- Joins two ball-ended rod ends into one strut, between a drive's crank and the hip side of a robot's waist joint.
- Ball centres: 92 mm apart, to be set at assembly so that the torso stands straight.
- Rod ends: bought, male M8 x 1.25, right-handed. The thread runs from 14 to 38 mm from the ball's centre, and the eye is 25 mm across.
- Each rod end has a locknut, 4 mm high.
- Load: push and pull up to 2.8 kN, reversing as the robot walks.
- 100 a year, indoors.

The rod ends do the swivelling, so what is left is a threaded sleeve. It is 44 mm long. With the balls 92 mm apart, that leaves 24 mm at each end, of which the locknut takes 4, and each stud engages by 14 mm. For an M8 in aluminium that is 1.75 diameters.

The outside is 14 mm. Round the 8 mm thread that leaves 104 mm², so 2.8 kN makes 27 MPa, low enough for reversing load in 7075-T6.

It is turned from bar and tapped right through in one pass. Both threads are therefore right-handed, and the length is set by turning one rod end before the locknuts are tightened: half a turn moves it 0.6 mm. The ends are chamfered.

The model, in FreeCAD:

```python
"""Waist rod. It stands along z, with z = 0 at one end of the sleeve, 24 mm from the nearer ball's centre."""

import FreeCAD as App
import Part
from FreeCAD import Vector

LEAD = 0.5  # chamfer round the outside of both ends

WAIST_ROD = 92
ROD_SHANK, ROD_NUT = 20, 4

long = WAIST_ROD - 2 * (ROD_SHANK + ROD_NUT)
rod = Part.makeCylinder(14 / 2, long)
rod = rod.makeChamfer(LEAD, [e for e in rod.Edges if isinstance(e.Curve, Part.Circle)])
rod = rod.cut(Part.makeCylinder(8 / 2, long + 2, Vector(0, 0, -1)))

result = rod
Part.show(result)
```
